- Fixed lower bearing of a vertical ball screw that lifts a battery handler. It also stops the ball nut at the bottom of its travel. The nut lands with its flange, 40 in diameter with two flats 30 apart.
- Datum: screw axis, and the plane where the nut must stop, z 0, in mm.
- It mounts on the back of an 8 thick aluminium column, whose back face is 21 from the axis. The column can be drilled.
- Screw end: journal of 8 diameter, its shoulder at z -1; an M8 x 1 lock nut bears at z -23.
- Bearings: two 608, 8 x 22 x 7, with a ground spacer sleeve between their inner rings, sold in steps of 0.02.
- A coupling of 20 diameter begins at z -40.
- Axial load 200 N running, 600 N peak, both ways. No play allowed.
- Inside an outdoor cabinet, whose hatch opens to the air at each battery swap. 200 a year.

Shoulder and lock nut are 22 mm apart. Two 7 mm bearings leave 8 mm between them, and that becomes a web in the block. Each outer ring bears on one side of it, so the pair takes load both ways. The web's 19 mm bore supports the outer rings only. The spacer takes out the play: it is shorter than the web, so the lock nut draws the inner rings together until both bearings are tight. Measure the web. Press in the looser of the two bearings first, and measure its end play once it is in. The spacer is the web less that play, rounded down to the next 0.02 mm; the tighter bearing then has no play left either. Check the screw for play with the lock nut tight. If there is any, pull the second bearing, and fit a new one with a spacer one step shorter.

The seats are bored from both faces, 8 mm deep and 0.02 mm under size for a press fit, with a lead-in chamfer. The bearings lie 1 mm below the faces, so the ball nut lands on the block and not on a bearing. That makes it 24 mm high.

It is milled from 6061, 50 x 41 mm, and held by two M5 screws 36 mm apart at mid-height. At 600 N the 21 mm overhang gives 12.6 N m; over the 12 mm to the block's edge each screw is pulled with about 525 N.

CAD program (OpenSCAD, mm):

```openscad
// Thrust block. Two 608 bearings against a web: the screw's fixed end. The spacer between their inner rings is the web less the looser bearing's end play, both as measured, rounded down to the next 0.02.
//
// z runs up from the block's underside, so the plane where the nut stops is z 24 here.

$fn = 96;

SIDES = [-1, 1];  // either side of the screw axis, along x
PITCH = 0.8;  // M5
LEAD_IN = 0.5;
THRUST_BEARING = [8, 22, 7, 12.5];
TIGHT = 0.02;
COLUMN_Y = 100;
COLUMN_THICK = 8;
LIFT_SCREW = [102, 129];
BEARING_WEB = 19;
LOWER_BLOCK_HIGH = 24;
BLOCK_SCREW = 18;
BLOCK_BACK = COLUMN_Y + COLUMN_THICK - LIFT_SCREW[1];  // the column's back, seen from the ball screw
eps = 0.01;

// A hole down from the origin.
module bore(diameter, depth) {
    translate([0, 0, -depth])
        cylinder(d = diameter, h = depth + eps);
}

// A blind thread, drawn at its major diameter, and the tap drill's hole beyond.
module tapped(thread, depth, drilled) {
    bore(thread, depth);
    bore(thread - PITCH, drilled);
}

// A chamfer on the mouth of a hole.
module lead_in(diameter) {
    translate([0, 0, -2 * LEAD_IN])
        cylinder(r1 = diameter / 2 - LEAD_IN, r2 = diameter / 2 + LEAD_IN + eps, h = 2 * LEAD_IN + eps);
}

// A block on the column's back, round the ball screw's axis.
module lift_block(high, screw = BLOCK_SCREW, front = 20, corner = 4) {
    side = screw + 7;
    difference() {
        linear_extrude(high)
            hull() {
                translate([-side, BLOCK_BACK])
                    square([2 * side, corner]);
                for (s = SIDES)
                    translate([s * (side - corner), front - corner])
                        circle(corner);
            }
        for (s = SIDES)
            translate([s * screw, BLOCK_BACK, high / 2])
                rotate([90, 0, 0])
                    tapped(5, 10, 13);
    }
}

// The mouth of a bearing's seat, with the seat below it.
module bearing_seat() {
    bore(THRUST_BEARING[1] - TIGHT, THRUST_BEARING[2] + 1);
    lead_in(THRUST_BEARING[1]);
}

difference() {
    lift_block(LOWER_BLOCK_HIGH);
    translate([0, 0, LOWER_BLOCK_HIGH]) {
        bore(BEARING_WEB, LOWER_BLOCK_HIGH);
        bearing_seat();
    }
    rotate([180, 0, 0])
        bearing_seat();
}
```
